Inside a sealed camera sphere, four soft lithium packs must be held down on a chassis plate, with a circuit board above them. Six trays a year; the air is dry, but the whole is lifted and bumped on deck.

Datum: chassis top, centre.

- Packs: 32 x 130 x 45 high, 0.42 kg each, side by side along x. Their leads leave at the −y ends, 26 up.
- Foam pads, 5 thick, lie under and over each pack and should each be squeezed by 1.5.
- Chassis studs: M4 at (±18, ±80).
- Board: 72 x 116, on four clinched M3 standoffs, 10 high, at (±23, ±53), needing 4.2 mm holes.
- Room: a ring of 244 bore surrounds the lowest 15 mm.
- The packs must not be pinched at the sides.

One folded bridge can hold the packs down and be the board's table. I cut it from 1.5 mm 5052 and bend it to a 1.5 mm inside radius; it is light, and light matters in something that must float.

The inside height follows from the foam: 45 + 2 x (5 − 1.5) = 52. Tightening the four foot nuts gives just that squeeze and no more, because the feet then meet the chassis. The packs have 3 mm of play at ends and sides.

The end walls run down to feet that reach y = ±88, inside the ring, with 4.5 mm holes for the studs. At the sides, tabs 100 long turn down only 24 mm: enough to keep the outer packs in and stiffen the top, while the rest stays open. A 110 x 14 slot in the −y wall, centred 26 up, lets out all four leads.

The model, in build123d:

```python
"""Camera tray."""

from build123d import *

HOLE = {3: 3.4, 4: 4.5, 5: 5.5, 6: 6.6, 8: 9, 12: 13.5}
STANDOFF_D = 4.2
PACK, PACKS, PACK_PAD, PACK_SQUEEZE = (32, 130, 45), (4, 5, 2, 2), (26, 110, 5), 1.5
TRAY_T, TRAY_BEND, TRAY_PLAY, TRAY_FOOT, TRAY_TAB = 1.5, 1.5, 3, 88, (100, 24)
PACK_Z = PACK_PAD[2] - PACK_SQUEEZE
TRAY_H = PACK[2] + 2 * PACK_Z
TRAY_STUDS = [(x, y) for x in (-18, 18) for y in (-80, 80)]
TRAY_SLOT_Z, TRAY_SLOT_H = TRAY_H / 2, 14
BOARD_SCREWS = [(x, y) for x in (-23, 23) for y in (-53, 53)]
UP = (Align.CENTER, Align.CENTER, Align.MIN)
CUT = Mode.SUBTRACT


def strip(thickness, bend, *points):
    """The section of a bent sheet, along its mid line."""
    with BuildSketch() as section:
        with BuildLine():
            FilletPolyline(*points, radius=bend + thickness / 2)
        trace(line_width=thickness)
    return section.sketch


def both_sides(points):
    return [*points, *((-x, y) for x, y in reversed(points))]


packs = PACKS[0]

t, fold = TRAY_T, TRAY_T + TRAY_BEND
x, y, top = packs * PACK[0] / 2 + TRAY_PLAY + t / 2, PACK[1] / 2 + TRAY_PLAY + t / 2, TRAY_H + t / 2
with BuildPart() as p:
    arch = strip(t, TRAY_BEND, *both_sides([(TRAY_FOOT, t / 2), (y, t / 2), (y, top)]))
    extrude(Plane.YZ * arch, x - fold - t / 2, both=True)
    tabs = strip(t, TRAY_BEND, (-x, top - TRAY_TAB[1]), (-x, top), (x, top), (x, top - TRAY_TAB[1]))
    extrude(Plane.XZ * tabs, TRAY_TAB[0] / 2, both=True)
    with Locations(*TRAY_STUDS):
        Cylinder(HOLE[4] / 2, t, align=UP, mode=CUT)
    with Locations(*[(*at, TRAY_H) for at in BOARD_SCREWS]):
        Cylinder(STANDOFF_D / 2, t, align=UP, mode=CUT)
    with BuildSketch(Plane.XZ):
        with Locations((0, TRAY_SLOT_Z)):
            SlotOverall((packs - 1) * PACK[0] + TRAY_SLOT_H, TRAY_SLOT_H)
    extrude(amount=TRAY_FOOT, mode=CUT)

result = p.part
```
